In a laboratory analyzer, a flat plate carries warm measuring blocks and a small slide above the machine's base. This part holds the plate up at one of eight points.

- The datum is the top of the base. The plate's underside lies 138 mm above it.
- The base is 10 mm thick, with a 5.5 mm hole on the support's axis.
- The plate has a 5.5 mm hole on the same axis. A sunk screw head leaves 3 mm of plate under it.
- The plate and all it carries weigh about 4 kg. While cleaning, a hand may press 100 N down on one support, or push the plate sideways with 100 N.
- A waste drawer's end lies 11 mm from the axis of two of the supports. The edge of a sheet steel beam lies 7.5 mm from the axis of three others, and the foot of a sheet steel guard 8.5 mm from the axis of two more. The supports touch none of them.
- Dry, indoors, with occasional splashes of water.
- 2,400 a year.

The eight supports must share one length, and little else is asked of them. I take bright 12 mm aluminium bar and face it to 138 mm on a lathe, so the length comes from one stop. With a radius of 6 mm it stays 5 mm clear of the drawer, 2.5 mm of the guard and 1.5 mm of the beam, so the bar can't be much thicker.

The strength is ample. A 100 N press gives about 1 MPa. Of a sideways push each post takes 12.5 N; even as a free cantilever it bends by 12.5 x 138³ / (3 x 69,000 x 1,018) = 0.16 mm.

Both ends are tapped M5 on the axis, 13 mm deep, with the core drilled 2.4 mm further. An M5 x 20 screw through the base reaches 10 mm in, and an M5 x 12 from above reaches 9 mm, so neither bottoms. Both ends are alike, so the post can't be fitted upside down.

CAD program (CadQuery, mm):

```python
"""Bench post."""

import cadquery as cq

POST_D = 12
BENCH_POST = 138
PITCH = {2: 0.4, 2.5: 0.45, 3: 0.5, 4: 0.7, 5: 0.8, 6: 1, 8: 1.25, 10: 1.5}


def thread(body, face, m, depth):
    """A tapped hole, with its core drilled three pitches further."""
    body = body.faces(face).workplane().hole(m, depth)
    return body.faces(face).workplane().hole(m - PITCH[m], depth + 3 * PITCH[m])


def table_post(length):
    post = cq.Workplane("XY").circle(POST_D / 2).extrude(length)
    for end in ("<Z", ">Z"):
        post = thread(post, end, 5, 13)
    return post


result = table_post(BENCH_POST)
```
